One lever of a pair of line-bending pliers swings through 45 degrees on the other, and this part joins them for good, carrying 1,760 N across the joint and a twist of 14.5 N m that tries to pry the levers apart. From the plane where the levers meet, the swinging lever has an 8 mm bore, 7 mm long, ending in a flat seat 15.5 mm across; the fixed one has a 6 mm bore, 7.5 mm long. Both bores have 0.3 mm chamfers at that plane, and the 8 mm bore has another at its seat; the levers bear on each other over an 18 mm disc. Nothing may stand more than 12 mm from the plane on either side, the joint is oiled but works in dirt, and 20,000 are needed a year.

The joint must be permanent and still turn, so the part is a rivet with a shoulder. The shoulder seats on the fixed lever and takes the force when the tail is spun over. The 7.9 mm shank and 7.15 mm length under the head leave the swinging lever 0.1 mm of play across and 0.15 mm endwise.

Soft C10C can be cold-headed and its tail spun. In shear the 6 mm tail sees 1,760/28.3 mm² = 62 MPa.

The 14.5 mm head nearly fills its seat, for leverage against the twist: 14.5 N m/(9 + 7.25 mm) = 890 N at its rim. Root radii of 0.3 mm under head and shoulder ease the stress and clear the chamfers.

The low domes end 10.5 and 10.1 mm from the joint plane. The shoulder's seat is a ring only about 0.45 mm wide, so the setting force has to be controlled.

CAD program (CadQuery, mm):

```python
"""Rivet. The rivet as set, its shoulder on the lap plane."""

import math

import cadquery as cq

THICK = 7
PAD_H = 0.5
BOSS = PAD_H + THICK
SET_D, SET_H, HEAD_RIM = 10.5, 2.6, 0.5
HEAD_D, HEAD_H = 14.5, 3.3
SEAT = BOSS - 0.5
PIVOT_D, TAIL_D = 8, 6  # bores of the swinging and the fixed lever; the set tail fills its own
PIVOT_PLAY, END_PLAY = 0.1, 0.15  # head and lap faces take a twist before the shank can cock
ROOT_R = 0.3
LEAD_IN = 0.2

under, shank = SEAT + END_PLAY, (PIVOT_D - PIVOT_PLAY) / 2


def dome_mid(diameter, rise):
    """Middle of a dome's arc from crown to rim: distance from the axis, drop from the crown."""
    radius = ((diameter / 2) ** 2 + rise**2) / (2 * rise)
    angle = math.atan2(rise, diameter / 2)
    return radius * math.sin(angle), radius * (1 - math.cos(angle))


head_x, head_drop = dome_mid(HEAD_D, HEAD_H - HEAD_RIM)
set_x, set_drop = dome_mid(SET_D, SET_H - HEAD_RIM)

result = (
    cq.Workplane("XZ")
    .moveTo(0, under + HEAD_H)
    .threePointArc((head_x, under + HEAD_H - head_drop), (HEAD_D / 2, under + HEAD_RIM))
    .lineTo(HEAD_D / 2, under)
    .lineTo(shank + ROOT_R, under)
    .tangentArcPoint((shank, under - ROOT_R), relative=False)
    .lineTo(shank, LEAD_IN)
    .lineTo(shank - LEAD_IN, 0)
    .lineTo(TAIL_D / 2 + ROOT_R, 0)
    .tangentArcPoint((TAIL_D / 2, -ROOT_R), relative=False)
    .lineTo(TAIL_D / 2, -BOSS)
    .lineTo(SET_D / 2, -BOSS)
    .lineTo(SET_D / 2, -BOSS - HEAD_RIM)
    .threePointArc((set_x, -BOSS - SET_H + set_drop), (0, -BOSS - SET_H))
    .close()
    .revolve(360, (0, 0, 0), (0, 1, 0))
)
```
